The shaft carries an engine's torque to its generator drum. Distances start at the large end of the crank nose's taper.

The nose is 12 mm there and tapers 1:10 over 17 mm. It has an M5 thread in its end and a 3 mm key, 10 mm long, its middle at 6.5 mm and its top 7 mm from the axis. A 12 × 28 × 8 mm bearing sits from 111 to 119 mm. The drum's hub has a 1:10 taper, 12 mm at 120 mm, ending at 136 mm, and a keyway for the same size of key.

Both tapers must be drawn tight from the drum's end, with about 10 kN. Everything round the shaft leaves a 26 mm bore up to 83 mm. Mean torque is 2.65 N m, firing peaks about 25 N m, speed 12,000 rpm. We build 60 a year.

One pull has to seat two tapers, so the shaft is hollow: a stud through its 5.5 mm bore screws into the crank and draws drum and shaft together. The shaft ends at 135 mm, 1 mm inside the hub, so the pull lands on the drum.

It is turned from 42CrMo4 and blackened. The crank end is 21 mm thick round the taper socket, inside the 26 mm bore. Behind the socket a 15 mm relief clears the crank's nose and takes the chips when the keyway is broached. The middle is 14 mm thick and steps to 12 mm, which gives the bearing its shoulder.

A 25 N m peak puts 25,000 / 324 = 77 MPa of shear on the 12 mm section. Even tripled at the drum's key seat, about 230 MPa, the steel bears it.

The model, in CadQuery:

```python
"""Generator shaft, along x. The large end of the crank nose's taper, where the brief's distances start, lies at x = 33."""

import cadquery as cq

LEAD = 0.5  # lead-in chamfer of bores and spigots
PRESS = 0.02  # the key seat is so much narrower than the key
JOURNAL = 12
TAPER, TAPER_FROM, TAPER_DRAW = 0.1, 33, 0.02  # 1 : 10 at crank nose and drum; one stud draws both tight
KEY_W, KEY_L, KEY_FLOOR, KEYWAY_TO, KEY_FROM_END = 3, 10, 4, 7.2, 6.5  # DIN 6885 A 3 x 3 x 10; its middle, from the taper's large end
DRUM_TO = 171
GEN_BEARING = 144
SOCKET_RELIEF, DRUM_TAPER_FROM, STUD_BORE = (15, 47, 51), GEN_BEARING + 9, 5.5  # the relief takes the broach's chips
SOCKET_D = JOURNAL - TAPER_DRAW
GEN_SHAFT = [
    (SOCKET_D, TAPER_FROM),
    (21 - 2 * LEAD, TAPER_FROM),
    (21, TAPER_FROM + LEAD),
    (21, 55 - 2),
    (21 - 2 * 2, 55),
    (14, 55),
    (14, GEN_BEARING),
    (JOURNAL, GEN_BEARING),
    (JOURNAL, DRUM_TAPER_FROM),
    (JOURNAL - TAPER * (DRUM_TO - 3 - DRUM_TAPER_FROM), DRUM_TO - 3),
    (STUD_BORE, DRUM_TO - 3),
    (STUD_BORE, SOCKET_RELIEF[2]),
    (SOCKET_RELIEF[0], SOCKET_RELIEF[2]),
    (SOCKET_RELIEF[0], SOCKET_RELIEF[1]),
    (SOCKET_D - TAPER * (SOCKET_RELIEF[1] - TAPER_FROM), SOCKET_RELIEF[1]),
]  # (diameter, x)

shaft = (
    cq.Workplane("XY")
    .polyline([(x, d / 2) for d, x in GEN_SHAFT])
    .close()
    .revolve(360, (0, 0, 0), (1, 0, 0))
)

keyway = (
    cq.Workplane("XY")
    .box(SOCKET_RELIEF[1] - TAPER_FROM, KEY_W, KEYWAY_TO, centered=(False, True, False))
    .translate((TAPER_FROM, 0, 0))
)

# P9: the key is pressed in.
key_seat = (
    cq.Workplane("XY", origin=(DRUM_TAPER_FROM + KEY_FROM_END, 0, KEY_FLOOR))
    .slot2D(KEY_L + 0.1, KEY_W - PRESS)
    .extrude(JOURNAL - KEY_FLOOR)
)

result = shaft.cut(keyway).cut(key_seat)
```
